A camera lens has a coloured ring round its silver aluminium body, as a mark of the product line. It carries no load, but fingers rub it whenever the lens is mounted.

- It sits on a step of the body, 60.6 mm across and 1.8 mm tall, against a shoulder 61.6 mm across.
- At least 0.9 mm of the step's height must stay visible above it, for the index mark.
- The grip next to it is 63 mm across, with smooth faces at 61.7 mm. The ring must not stand out beyond the grip.
- The colour is red and must survive skin, sweat and pocket wear.
- Needed: 20,000 a year.

Paint would wear at the edge, so the colour goes into an anodised layer: the ring is 6061 aluminium, turned, anodised and dyed red.

The bore is 60.7 mm, 0.05 mm clear all round, which leaves room for the coat and a film of adhesive. With no load to carry, a bond is enough and no screw shows. The outside is 61.7 mm, level with the smooth faces of the body, so the wall is 0.5 mm.

It is 0.8 mm tall and leaves 1.0 mm of the step for the index mark. A 0.15 mm chamfer takes the sharp edge off the front corner, where fingers pass.

CAD program (CadQuery, mm):

```python
"""Trim ring, drawn in its place on the lens: z = 0 is the face that seats on the camera, the front is up, and the shoulder is at z = 5.8."""

import cadquery as cq

FIT = 0.05
BAND_R = 30.85
STEP_R = 30.3
BAND_Z = (0.4, 5.8)
TRIM_TOP = 6.6
TRIM_RING = [(STEP_R + FIT, BAND_Z[1]), (BAND_R, BAND_Z[1]), (BAND_R, TRIM_TOP - 0.15), (BAND_R - 0.15, TRIM_TOP), (STEP_R + FIT, TRIM_TOP)]

result = cq.Workplane("XZ").polyline(TRIM_RING).close().revolve(360, (0, 0, 0), (0, 1, 0))
```
